A delivery robot's upper door slides 285 mm vertically, and on the right this part joins it to its linear carriage and its belt. All positions are from the middle of the carriage's outer face, which has M3 threads 20 × 20 mm apart. Three door lugs with 3.4 mm holes have their inner faces 11 mm outward, 76 mm forward, at 130 and 10 mm below and 110 mm above. The belt clamp's two screws sit 14.5 mm back, 109 and 121 mm above. A proximity sensor of 1.5 mm range, 35 mm back and 170 mm below, ends 1 mm inward of the face and must detect the shut door. Another door's drive fills the space beyond 28 mm forward, out to 4.4 mm outward; a side cover's ribs begin at 14 mm there, but slope in to 7.3 mm between 28 and 13 mm forward, and stay there further back. A hand can put 94 N through this one side. Make 2,000 a year.

Carriage and lugs lie in different planes with another drive between them, so the part is a sheet with a step. It runs flat on the carriage, turns outward at 45° between 18 and 28 mm forward, and goes on 9 mm further out. Its 2 mm thickness then brings the outer face to 11 mm, flat on the lugs and 3 mm clear of the side cover, or 2.7 mm at the bend.

Laser-cut and bent DC01 steel, zinc-plated, suits this volume. The sheet is 267 mm tall and takes the 94 N edgewise, with only a few MPa even beside the two windows, which save about 70 g of moving mass.

The lug holes are 4.2 mm, for M3 press nuts, because a spanner can't get behind them; the others are 3.4 mm clearance holes. A strip runs down from the rear edge to a 10 mm high tongue in the carriage's plane, 1 mm from the sensor.

CAD program (FreeCAD, mm):

```python
"""Right upper bracket."""

import math
import FreeCAD as App
import Part
from FreeCAD import Vector

SIDES = (1, -1)  # right, left; the doors face -y, and names that end in _Z are heights above the floor
CLEAR = {2.2: 2.7, 2.9: 3.4, 3: 3.4, 4: 4.5, 5: 5.5, 6: 6.6, 8: 9}  # clearance holes by screw size
CLINCH = {3: 4.2, 4: 5.4, 5: 6.4}  # holes for press nuts
UPPER_LUG_X, UPPER_LUGS_Z = (193, 196), (630, 750, 870)
LUG_Y = -168
SHEET_T = 2
RAIL_PLATE_X = 166
RAIL_PLATE_T = 3
RAIL_X = RAIL_PLATE_X + RAIL_PLATE_T
UPPER_RAIL_Y, UPPER_BELT_Y, UPPER_CARRIAGE_Z, UPPER_CLAMP_Z = -92, -60, 760, 875
CARRIAGE = (27, 45, 13)
CARRIAGE_HOLES = 20
BRACKET_X = RAIL_X + CARRIAGE[2]
BRACKET_FRONT = -176
CLAMP_SCREW, CLAMP_H = (-17.5, 6), 24  # from the belt's middle
END_SWITCH_Y, END_SWITCH_Z = 3, 590  # behind the belt's middle


def outline(points):
    """A closed outline through (u, v) or (u, v, corner radius)."""
    corners = [Vector(p[0], p[1], 0) for p in points]
    ends = []
    for i, p in enumerate(points):
        corner = corners[i]
        if len(p) == 2:
            ends.append((corner, None, corner))
            continue
        radius = p[2]
        to_last = (corners[i - 1] - corner).normalize()
        to_next = (corners[(i + 1) % len(corners)] - corner).normalize()
        half = to_last.getAngle(to_next) / 2
        reach = radius / math.tan(half)
        middle = corner + (to_last + to_next).normalize() * (radius / math.sin(half) - radius)
        ends.append((corner + to_last * reach, middle, corner + to_next * reach))
    edges = []
    for i, (start, middle, end) in enumerate(ends):
        edges.append(Part.makeLine(ends[i - 1][2], start))
        if middle is not None:
            edges.append(Part.Arc(start, middle, end).toShape())
    return Part.Face(Part.Wire(edges))


def between(u0, u1, v0, v1, radius):
    return outline([(u0, v0, radius), (u1, v0, radius), (u1, v1, radius), (u0, v1, radius)])


def bent(points, thickness):
    """The section of bent sheet along its middle line; the inside radius is one thickness."""
    ways = [(Vector(*b) - Vector(*a)).normalize() for a, b in zip(points, points[1:])]
    left, right = [], []
    for point, before, after in zip(points, [ways[0], *ways], [*ways, ways[-1]]):
        mitre = Vector(0, 0, thickness / 2).cross(before + after) * (1 / (1 + before.dot(after)))
        turn = before.cross(after).z
        for side, face in zip(SIDES, (left, right)):
            p = Vector(*point) + mitre * side
            face.append((p.x, p.y, thickness * (1 if side * turn > 0 else 2)) if turn else (p.x, p.y))
    return outline(right + left[::-1])


def grid(pitches, at=(0, 0)):
    return [(at[0] + su * pitches[0] / 2, at[1] + sv * pitches[1] / 2) for sv in (-1, 1) for su in SIDES]


def pad(plane, sketch, depth):
    """Extrudes the sketch from the plane, along its normal."""
    return sketch.extrude(Vector(0, 0, depth)).transformed(plane.toMatrix())


def holes(plane, points, diameter, depth):
    return [Part.makeCylinder(diameter / 2, depth, Vector(u, v, 0)).transformed(plane.toMatrix()) for u, v in points]


def clamp_screws(belt_y, z):
    return [(belt_y + CLAMP_SCREW[0], z + s * CLAMP_SCREW[1]) for s in SIDES]


def bracket_flag(face, belt_y, z, reach):
    """The tongue that an end switch senses."""
    return pad(face, between(belt_y - reach, belt_y + END_SWITCH_Y + 4, z - 5, z + 5, 2), SHEET_T)


def upper_bracket(flag_z):
    """It steps out over the lower door's drive to the upper door's lugs; the origin is the middle of the carriage's outer face."""
    step, back = UPPER_LUG_X[0] - SHEET_T - BRACKET_X, UPPER_BELT_Y - 12
    upright = App.Rotation(Vector(0, 1, 0), Vector(0, 0, 1), Vector(1, 0, 0), "ZXY")  # u along y, v along z
    face = App.Placement(Vector(0, -UPPER_RAIL_Y, -UPPER_CARRIAGE_Z), upright)
    lug_face = App.Placement(Vector(step, -UPPER_RAIL_Y, -UPPER_CARRIAGE_Z), upright)
    low, high = UPPER_LUGS_Z[0] - 10, UPPER_CLAMP_Z + CLAMP_H / 2
    path = [(0, back - UPPER_RAIL_Y), (0, -18.5), (step, -18.5 - step), (step, BRACKET_FRONT - UPPER_RAIL_Y)]

    level = App.Placement(Vector(0, 0, low - UPPER_CARRIAGE_Z), App.Rotation())
    bracket = pad(level, bent([(x + SHEET_T / 2, y) for x, y in path], SHEET_T), high - low)
    bracket = bracket.fuse(pad(face, between(back - 16, back, flag_z - 5, low + 5, 2), SHEET_T)).removeSplitter()
    bracket = bracket.fuse(bracket_flag(face, UPPER_BELT_Y, flag_z, 20)).removeSplitter()

    cuts = [pad(lug_face, between(-160, -134, z0 + 15, z1 - 15, 8), SHEET_T)
            for z0, z1 in zip(UPPER_LUGS_Z, UPPER_LUGS_Z[1:])]
    cuts += holes(lug_face, [(LUG_Y, z) for z in UPPER_LUGS_Z], CLINCH[3], SHEET_T)
    cuts += holes(face, grid((CARRIAGE_HOLES,) * 2, (UPPER_RAIL_Y, UPPER_CARRIAGE_Z)) + clamp_screws(UPPER_BELT_Y, UPPER_CLAMP_Z), CLEAR[3], SHEET_T)
    return bracket.cut(cuts).removeSplitter()


result = upper_bracket(END_SWITCH_Z)
Part.show(result)
```
